Carry a three-tier signal lamp beside an upright post on a training bench. The lamp weighs 0.23 kg, is 40 mm across and rises 271 mm above its seat. It stands on a 14 mm shoulder, and its hollow M10 × 1 stud reaches 11 mm down for a thin nut, with the wires leaving through the stud.

The post is 25 mm square slotted profile. Its rear face has a 6 mm upright slot along the middle for M5 hammer nuts. Measured from that face and the post's middle line, the lamp's axis is 23.5 mm back and 4 mm to the right. The post continues 99 mm above the lamp's seat.

Expect a 10 N knock at the lamp's tip, fore or aft, without lasting bend. Dry indoor use; 150 a year.

An angle with one fold does the job: a leg down the post and an arm under the lamp. It is laser-cut from 3 mm S235, folded and zinc plated, and as wide as the post at 25 mm.

The arm reaches 33.5 mm back, which leaves 4.8 mm of metal behind the 10.3 mm stud hole. The lamp's body clears the post by 3.5 mm. The leg is 42 mm long, with one 5.5 mm hole 30 mm below the seat, so the bracket can be set at any height along the slot.

A 10 N knock at the tip gives 10 × 271 = 2.7 N m at the fold, or 72 MPa in a 25 × 3 mm section. Through the screw hole it is 10 × 301/29 = 104 MPa, still well below yield. With a single screw, a hard sideways knock can turn the bracket on the post. It is then simply set straight again.

CAD program (CadQuery, mm):

```python
"""Lamp bracket."""

import cadquery as cq

CLEAR = {3: 3.4, 4: 4.5, 5: 5.5, 6: 6.6, 10: 11}
HEAVY = 3
POST = 25
SWING_X = -177
SWING_Y = 250
PORTAL_SPAN = 134
LAMP_X = -106
LAMP_Y = 286
LAMP_STUD = 10

LAMP_AT_POST = (LAMP_X - SWING_X - PORTAL_SPAN / 2, LAMP_Y - SWING_Y - POST / 2)
LAMP_SCREW = (0, -30)


def make_lamp_bracket():
    t = HEAVY
    reach = LAMP_AT_POST[1] + 10
    return (
        cq.Workplane("YZ", origin=(-POST / 2, 0, 0))
        .polyline([(0, -42), (t, -42), (t, -t), (reach, -t), (reach, 0), (0, 0)])
        .close()
        .extrude(POST)
        .edges("|X")
        .edges(cq.selectors.NearestToPointSelector((0, 0, 0)))
        .fillet(2 * t)
        .edges("|X")
        .edges(cq.selectors.NearestToPointSelector((0, t, -t)))
        .fillet(t)
        .copyWorkplane(cq.Workplane("XY"))
        .pushPoints([LAMP_AT_POST])
        .hole(LAMP_STUD + 0.3, t)
        .copyWorkplane(cq.Workplane("XZ"))
        .pushPoints([LAMP_SCREW])
        .hole(CLEAR[5], t)
    )


result = make_lamp_bracket()
```
